We need a ring that hangs a press platen on the end of its screw. The screw has a neck 16 mm across and 5.2 mm long, between a 20 mm foot below and a 20.5 mm shank above, so a closed ring can't get on.

A collar comes down over the ring. Its bore is 21.2 mm, and its recess, 27.5 mm across and 3.2 mm deep, holds the ring in place and lifts on its top face. Below, a bronze cup with a 20.4 mm bore comes up to 1.5 mm under the foot's shoulder.

In daily use the ring carries 56 N. If someone forces the press open against its stop, it sees 21 kN, and with very slippery grease 27.5 kN. It runs in grease. 1,000 presses a year.

The ring goes on from the side, so it is two halves, 27 mm outside, 16.5 mm bore and 5 mm thick. The outside leaves 0.5 mm in the collar's recess, which keeps the halves in the neck. The bore clears the neck by the same amount.

The foot's shoulder bears on about 97 mm²: 215 MPa at 21 kN. The collar lifts further out, so the ring also bends. I estimate about 575 MPa at its worst edge, which mild steel wouldn't bear. Quenched and tempered 42CrMo4 yields at 650 MPa or more. At 27.5 kN the edge would probably yield locally, and that needs a test.

Each half is turned as a full ring, faced to 5 mm, then milled back 0.5 mm past the middle, so a pair leaves a 1 mm gap. The outer edges are chamfered 0.5 mm to clear the corner of the recess. Tumbling and blackening finish it.

CAD program (FreeCAD, mm):

```python
"""Split ring. One half of the ring."""

import FreeCAD as App
import Part
from FreeCAD import Vector

CHAMFER = 0.5
SPLIT_D, SPLIT_BORE, SPLIT_T, SPLIT_GAP = 27, 16.5, 5, 1

ring = Part.makeCylinder(SPLIT_D / 2, SPLIT_T)
rims = [e for e in ring.Edges if isinstance(e.Curve, Part.Circle)]
ring = ring.makeChamfer(CHAMFER, rims)
ring = ring.cut(Part.makeCylinder(SPLIT_BORE / 2, SPLIT_T))
# Turn the seam to the side that is cut away, so the round faces stay whole
ring = ring.rotated(Vector(0, 0, 0), Vector(0, 0, 1), 180)

half = Part.makeBox(
    SPLIT_D,
    2 * SPLIT_D,
    4 * SPLIT_T,
    Vector(SPLIT_GAP / 2, -SPLIT_D, -2 * SPLIT_T),
)

result = ring.common(half).removeSplitter()
Part.show(result)
```
